- Soft foot of a 0.84 m walking robot: it grips the floor and softens each step.
- Datum: ankle axis, foot flat.
- Inside it: an aluminium keel 14 mm thick on the foot's middle plane, from 94 mm ahead to 29 behind, its underside 70 mm below the axis. Three 5 mm holes cross it at 84, 66 and 48 mm ahead, about 62 below.
- Beside the keel: a metal plate bolted to one face, with its lower edge at radius 61.5 about the axis. It must stay clear.
- Ground: 78 mm below the axis.
- The ankle only tips the foot fore and aft. When the leg leans sideways, the foot leans with it.
- Load: 180 N on one foot, more on landing.
- Left and right keels are the same. Four a year; little money for tools.

A glued-on pad would peel at its edges, so urethane foam is moulded round the keel. It fills the three cross holes and locks itself there. A weighed charge rises in a simple mould that parts on the foot's middle plane. The sole is the same on both sides, so one mould serves both feet.

Under the keel there are about 8 mm of foam, and 9 mm on each side, which makes the foot 32 mm wide. It runs 15 mm past the keel at the toe and 13 mm at the heel, where landings strike first.

The foot leans with the leg, so its long edges are rounded by 6.8 mm and it rolls onto them instead of tipping over a corner. The underside rises by about 1.4 mm in the middle, so the foot stands on toe and heel.

The top dips between them to pass under the ankle plate. A shallow hollow at the toe marks where the mould is filled. How hard the foam should be is to be tested.

CAD program (CadQuery, mm):

```python
"""Sole. The origin lies on the ankle axis, in the foot's middle plane; y points up, the toe toward -x, and z runs along the axis."""

import cadquery as cq

ANKLE_HEIGHT = 78
KEEL_T = 14
SOLE_W = 32
SOLE_EDGE = 6.8
KEEL_ANCHORS = [(-84, -62), (-66, -62), (-48, -63)]
KEEL_OUTLINE = [(-41, -32), (-71, -48), (-74, -56, 6.5), (-94, -57, 3), (-94, -70, 3), (-60, -69), (26, -69, 3), (29, -57, 3), (24, -46)]
KEEL_ANCHOR_D = 5
SOLE_DIP = ((-84, -51.2), (26, 20))  # the mould is filled here, and leaves a shallow dip round the keel's nose
SOLE_OUTLINE = [(-109, -50, 13.5), (-109, -ANKLE_HEIGHT, 13.5), (-70, -ANKLE_HEIGHT, 150), (-25, -76.5, 150), (12, -ANKLE_HEIGHT, 150), (42, -ANKLE_HEIGHT, 15),
                (42, -54, 8), (30, -54, 8), (19, -63, 20), (-18, -62.5, 80), (-68, -50, 60)]


def outline(corners):
    """A sketch through corners (x, y) or (x, y, radius)."""
    points = [c[:2] for c in corners]
    sketch = cq.Sketch().polygon(points + points[:1])
    for x, y, *radius in corners:
        if radius:
            corner = cq.selectors.NearestToPointSelector((x, y, 0))
            sketch = sketch.reset().vertices(corner).fillet(radius[0])
    return sketch.reset()


sole_skin = (
    cq.Workplane("XY", origin=(0, 0, -SOLE_W / 2))
    .placeSketch(outline(SOLE_OUTLINE))
    .extrude(SOLE_W)
    .faces("|Z")
    .edges()
    .fillet(SOLE_EDGE)
)

dip = (
    cq.Workplane("XY")
    .box(SOLE_DIP[1][0], 3, SOLE_DIP[1][1], centered=(True, False, True))
    .edges("|Y")
    .fillet(8)
    .translate((*SOLE_DIP[0], 0))
)

keel = (
    cq.Workplane("XY", origin=(0, 0, -KEEL_T / 2))
    .placeSketch(outline(KEEL_OUTLINE))
    .extrude(KEEL_T)
)

anchors = (
    cq.Workplane("XY", origin=(0, 0, -KEEL_T / 2))
    .pushPoints(KEEL_ANCHORS)
    .circle(KEEL_ANCHOR_D / 2)
    .extrude(KEEL_T)
)

result = sole_skin.cut(dip).cut(keel).union(anchors)
```
